Sixty of these in each cell, 1,500 a year, hold up a wire shelf while it is welded, and take the welding current out of it.

Datum: the top of the fixture plate, on the pin's axis.
- The plate is 20 mm aluminium. Nothing may stick out below it.
- The shelf's rim is 8 mm wire with its centre 42 above the plate. It crosses the axis on some pins and passes 7 mm to one side on others.
- On that side a clamping jaw comes within 13.3 mm of the axis at the height where the wire rests. Below that its face leans back, and 1 mm lower it is 13.7 mm away. Half of the jaws go 3 mm further when they are shut with no shelf in.

The jaw presses the wire down with about 220 N. One arc's 350 A may flow through a single pin for a few seconds. Spatter lands on it all day, so a worn pin must come out from above in a minute.

Current and spatter decide the material. Brass C360 conducts well, spatter doesn't readily weld to it, and it turns quickly in these numbers. At 350 A the 38 mm body loses only about 1 W.

The wire's underside lies at 42 − 4 = 38 mm, so that is the height. A 20 mm body with a 1 mm chamfer leaves a flat of 9 mm radius. The wire still lies on it when it passes 7 mm off the axis, and at the chamfer's foot, 1 mm lower, the jaw has 13.7 − 10 = 3.7 mm to spare. Shut with no shelf in, a jaw that goes 3 mm further still clears the body, by 0.7 mm: the body can't grow thicker.

An M8 stud, 16 mm long, screws into the plate and stays 4 mm short of its underside. The broad shoulder pulls down flat and carries current into the aluminium. A thread relief lets it seat fully. For changing, a 5.5 mm hole runs across the body 11 mm up, and a 5 mm bar through it turns the pin out.

The model, in build123d:

```python
"""Rest pin. Carries the wire panel and takes the welding current back: each arc is struck on the clamped rim, and then led onto the sleeve at the shelf's corner."""

import math
from build123d import *

PITCH = {3: 0.5, 4: 0.7, 5: 0.8, 6: 1, 8: 1.25, 10: 1.5, 12: 1.75, 16: 2, 20: 2.5}
TAP_DRILL = {3: 2.5, 4: 3.3, 5: 4.2, 6: 5, 8: 6.8, 10: 8.5, 12: 10.2, 16: 14, 20: 17.5}
SHELF_Z = 42
SHELF_RIM = 8
PIN_SEAT = 22
REST_D = 20
TOMMY_HOLE = 5.5
WAYS = {"+x": Vector(1, 0, 0), "-x": Vector(-1, 0, 0), "+y": Vector(0, 1, 0), "-y": Vector(0, -1, 0), "+z": Vector(0, 0, 1), "-z": Vector(0, 0, -1)}
ORIGIN = (0, 0, 0)
CUT = Mode.SUBTRACT
UNDER_TOP = (Align.CENTER, Align.CENTER, Align.MAX)


def sin(degrees):
    return math.sin(math.radians(degrees))


def tan(degrees):
    return math.tan(math.radians(degrees))


def facing(point, way):
    """The plane through a point that looks the given way."""
    return Plane(point, (0, 1, 0) if way[1] == "x" else (1, 0, 0), WAYS[way])


def outline(corners):
    """A face through corners (u, v), or (u, v, radius) where they are rounded."""
    points, bends = [Vector(c[0], c[1]) for c in corners], []
    for k, (corner, point) in enumerate(zip(corners, points)):
        back, on = (points[k - 1] - point).normalized(), (points[(k + 1) % len(points)] - point).normalized()
        radius, half = corner[2] if len(corner) > 2 else 0, back.get_angle(on) / 2
        reach, rise = radius / tan(half), radius / sin(half) - radius
        bends.append([point + back * reach, point + (back + on).normalized() * rise, point + on * reach] if radius else [point])
    return joined(bends)


def joined(bends):
    """A face from corners (one point) and arcs (three points), with straight lines between them."""
    edges = []
    for bend, after in zip(bends, bends[1:] + bends[:1]):
        if len(bend) == 3:
            edges.append(Edge.make_three_point_arc(*bend))
        if (Vector(after[0]) - Vector(bend[-1])).length > 1e-6:
            edges.append(Edge.make_line(bend[-1], after[0]))
    return Face(Wire(edges))


def turned(profile, point=ORIGIN, way="+z", mode=Mode.ADD):
    """Revolves a profile of (diameter, height) or (diameter, height, radius) about an axis through a point."""
    plane = facing(point, way)
    section = Plane(plane.origin, plane.x_dir, -plane.y_dir) * outline([(c[0] / 2, *c[1:]) for c in profile])
    revolve(section, Axis(plane.origin, plane.z_dir), mode=mode)


def holes(points, way, d, depth):
    """Holes whose mouths lie at the points and look the given way."""
    with Locations(*[facing(p, way) for p in points]):
        Cylinder(d / 2, depth, align=UNDER_TOP, mode=CUT)


def stud(m, length, z=0):
    """The profile of a stud under a shoulder at z, with its relief."""
    core, relief = TAP_DRILL[m] - 0.6, 2 * PITCH[m]
    return [(0, z - length), (m - 1.6, z - length), (m, z + 0.8 - length), (m, z - relief), (core, z - relief), (core, z)]


PIN_STUD = 16
REST_H = SHELF_Z - SHELF_RIM / 2
REST_PIN = [*stud(8, PIN_STUD), (REST_D, 0), (REST_D, REST_H - 1), (REST_D - 2, REST_H), (0, REST_H)]

with BuildPart() as part:
    turned(REST_PIN)
    holes([(REST_D / 2, 0, PIN_SEAT / 2)], "+x", TOMMY_HOLE, REST_D)

result = part.part
```
